Where a prosthetic thumb leaves the palm, a flexible cover must keep dirt out of the joints and hide a cable. Datum: wrist axis at the wrist collar's top face, z toward the fingers, y toward the back, mm. 150 a year.

- Palm cover: 1.8 thick, opening about x −32 to −4, z 17.5 to 59; there is room behind its edge.
- Thumb: swings 70° about an upright axis at x −18, y −19.6, and bends 60° about a cross axle at x −16.3, y −35, z 38. As drawn it leans 38° from upright toward −y, turned 6.5° toward the little finger. From there it swings toward −x, and bends 14° further out and 46° in.
- Seat on the thumb: a round neck 25 across, 18.5 to 21 from the cross axle along the thumb, centred 14.6 behind it, on the thumb's −y side. Below it the neck has a ridge 0.7 high.
- Thumb root above the seat: 28 across.
- The motor must not labour against it.
- Sweat, skin oils, years of flexing. It must come off the thumb for repairs.

Two motions meet here, and a plain sleeve would have to stretch by the whole travel. Three folds store the length instead: they hold about 59 mm of wall, where I estimate that the full swing takes 56 mm. The wall then unfolds more than it stretches, and 1.2 mm of soft nitrile rubber bends with little force. Nitrile also stands skin oils. Plain nitrile cracks in the air's ozone where it is strained, though, so the boot must be ordered in an ozone-resistant blend of nitrile and PVC.

At the palm, a flange 2.5 mm wide lies behind the cover's edge, where the bond is loaded in shear and can't be seen. At the thumb, a cuff 2.5 mm long is moulded 0.8 mm smaller than the neck. It grips by its own tension above the ridge and can be pulled off without a tool.

The folds are undercut inside and out. The mould therefore has two halves round a loose core, and the boot is stretched off the core, which this rubber allows.

The part in CadQuery (millimetres):

```python
"""Thumb boot."""

import math
import cadquery as cq

SWING_AXIS = (-18, -19.6)
SWING_SET = 6.5
CARRIER_REACH = 15.5
THUMB_Z = 38
THUMB_TILT = 38
THUMB_ROWS = ((21, 13.6, -28.4, -0.8), (30, 13.2, -28.2, -1), (43, 12, -26.8, -1.5), (56, 10.2, -25.2, -2), (66, 10.1, -24.8, -2.8),
              (75, 10.3, -26.3, -4.5), (84, 9.2, -25.3, -8), (90.5, 8.1, -24, -12.8), (94, 6.3, -23.2, -16.8), (95.5, 3, -21.9, -19.6))
THUMB_SPIGOT_R = 12.5
THUMB_SPIGOT_Z = 9
PALM_ROWS = ((5.5, -30, 30, -30, 30, 2, 2, 0), (8, -30.6, 30.6, -30, 30, 2, 2, 0), (13, -35.5, 36, -30, 29.6, 2.1, 2.2, 0),
             (19, -38, 39.5, -29, 29, 2.3, 2.6, 0), (31, -38, 42.5, -25.5, 27.8, 2.7, 3.4, 0), (45, -36.5, 45, -21, 26.3, 3.3, 4.6, 1),
             (61, -35, 47, -18, 24, 3.7, 4.6, 3), (76, -33.5, 49.3, -17, 21.8, 4.2, 4.6, 5), (87, -32.5, 50.5, -16.3, 19.7, 4.4, 4.6, 6.5),
             (93, -31.5, 50, -15, 19.2, 4.4, 4.6, 7), (97.5, -29.5, 48.2, -11.8, 17.2, 5, 5.5, 7))
COVER_WALL = 1.8
BOOT_ROWS = ((-6, 59, -12, 18.5, -31.5, -4), (-18, 59, -25, 17.5, -32, -4), (-23.5, 62, -31, 12.5, -35, 4.5), (-28, 56.5, -37.5, 18.5, -30, -3.5),
             (-32.5, 59, -47.5, 13.5, -37, 4.5), (-36.5, 55, -55.5, 20.5, -30, -2.8), (-40.5, 58.3, -65.5, 24.5, -35, 4),
             (-44.5, 57, -70, 31, -33, 2.4), (-48.5, 54.7, -70.9, 37.2, -27.8, 0.8))
BOOT_WALL = 1.2
BOOT_FLANGE = 2.5
CUFF_W = 2.5
CUFF_SQUEEZE = 0.4


def polar(radius, angle):
    return radius * math.cos(math.radians(angle)), radius * math.sin(math.radians(angle))


def between(rows, s):
    """The row at s (0 to 1) on smooth curves through the rows, which never overshoot them."""
    steps = [math.hypot(b[0] - a[0], max(abs(v - u) for u, v in zip(a[1:5], b[1:5]))) for a, b in zip(rows, rows[1:])]
    rates = [[(v - u) / h for u, v in zip(a, b)] for a, b, h in zip(rows, rows[1:], steps)]
    slopes = [rates[0], *([2 * p * q / (p + q) if p * q > 0 else 0 for p, q in zip(a, b)] for a, b in zip(rates, rates[1:])), rates[-1]]
    run, k = s * sum(steps), 0
    while k < len(steps) - 1 and run > steps[k]:
        run, k = run - steps[k], k + 1
    t, h = run / steps[k], steps[k]
    return [(1 + 2 * t) * (1 - t) ** 2 * a + t * (1 - t) ** 2 * h * p + t * t * (3 - 2 * t) * b + t * t * (t - 1) * h * q
            for a, b, p, q in zip(rows[k], rows[k + 1], slopes[k], slopes[k + 1])]


def oval(plane, x0, x1, y0, y1, front=2, back=2, widest=0.5):
    """A section of a skin; front and back say how full its halves are: 2 is an ellipse, 5 nearly square."""
    points, mid = [], y0 + widest * (y1 - y0)
    for k in range(28):
        c, s = polar(1, 90 + k * 360 / 28)
        n, high = (back, y1 - mid) if s > 0 else (front, mid - y0)
        r = (abs(c) ** n + abs(s) ** n) ** (-1 / n)
        points.append(plane.toWorldCoords(((x0 + x1) / 2 + (x1 - x0) / 2 * r * c, mid + high * r * s, 0)))
    return cq.Wire.assembleEdges([cq.Edge.makeSpline(points, periodic=True, parameters=list(range(29)))])


def skin(rows, section, count=18):
    """A smooth solid through the rows."""
    return cq.Solid.makeLoft([section(*between(rows, k / (count - 1))) for k in range(count)])


def palm_rows(inset):
    """The palm's rows, set in by a wall; a room runs past both ends."""
    rows = []
    for k, row in enumerate(PALM_ROWS):
        a, b = PALM_ROWS[max(k - 1, 0)], PALM_ROWS[min(k + 1, len(PALM_ROWS) - 1)]
        sides = [row[i] + inset * math.hypot(1, (b[i] - a[i]) / (b[0] - a[0])) * (1 if i % 2 else -1) for i in range(1, 5)]
        past = 0.3 * (inset > 0) * ((k == len(PALM_ROWS) - 1) - (k == 0))
        rows.append((row[0] + past, *sides, *row[5:]))
    return rows


def palm_plane(z, drop):
    """The knuckle line drops toward the little finger and toward the palm."""
    slope = math.tan(math.radians(drop))
    return cq.Plane(origin=(0, 0, z), xDir=(1, 0, -slope), normal=(slope, -slope, 1))


def palm_skin(inset=0):
    return skin(palm_rows(inset), lambda z, *row: oval(palm_plane(z, row[-1]), *row[:-1]), 30)


CARRIER_PLACE = cq.Location((*SWING_AXIS, THUMB_Z), (0, 0, 1), SWING_SET)
THUMB_PLACE = CARRIER_PLACE * cq.Location((0, -CARRIER_REACH, 0), (1, 0, 0), THUMB_TILT)
THUMB_MIDDLE = (THUMB_ROWS[0][2] + THUMB_ROWS[0][3]) / 2


def boot_skin(wall=0, flange=0):
    """The boot's outside; what lies deeper by a wall, square to each fold's flank; or what stands out by a flange."""
    rows, sections = [between(BOOT_ROWS, k / 47) for k in range(48)], []
    rims = [[cq.Vector(x0, (top_y + low_y) / 2, (top_z + low_z) / 2), cq.Vector(x1, (top_y + low_y) / 2, (top_z + low_z) / 2),
             cq.Vector(0, low_y, low_z), cq.Vector(0, top_y, top_z)] for top_y, top_z, low_y, low_z, x0, x1 in rows]
    for k, (left, right, low, top) in enumerate(rims):
        plane = cq.Plane(origin=low, xDir=(1, 0, 0), normal=cq.Vector(1, 0, 0).cross(top - low))
        runs = [(q - p).normalized() for p, q in zip(rims[max(k - 1, 0)], rims[min(k + 1, len(rims) - 1)])]
        a, b, c, d = (wall / max(abs(run.dot(plane.zDir)), 0.42) - flange for run in runs)
        sections.append(oval(plane, left.x + a, right.x - b, c, (top - low).Length - d, widest=0.52))
    return cq.Solid.makeLoft(sections)


root = THUMB_ROWS[0][0]
cuff = THUMB_SPIGOT_R - CUFF_SQUEEZE  # stretched over the thumb's neck
seat = [(0, THUMB_SPIGOT_Z + 3), (cuff, THUMB_SPIGOT_Z + 3), (cuff, root), (14, root), (18, root + 2.5), (18, root + 5), (0, root + 5)]
thumb_seat = cq.Workplane("XZ", origin=(0, THUMB_MIDDLE, 0)).polyline(seat).close().revolve(360, (0, 0), (0, 1))
cuff_zone = cq.Workplane("XY", origin=(0, THUMB_MIDDLE, root - CUFF_W)).circle(35 / 2).extrude(8)

flange = cq.Workplane(obj=boot_skin(flange=BOOT_FLANGE)).intersect(cq.Workplane(obj=palm_skin(COVER_WALL + 0.05)))
room = cq.Workplane(obj=boot_skin(BOOT_WALL)).cut(cq.Workplane(obj=cuff_zone.val().moved(THUMB_PLACE)))

result = (
    cq.Workplane(obj=boot_skin())
    .union(flange)  # a flange, bonded behind the palm cover
    .cut(cq.Workplane(obj=thumb_seat.val().moved(THUMB_PLACE)))
    .cut(cq.Workplane(obj=palm_skin(COVER_WALL + 1.2)))
    .cut(room)
)
```
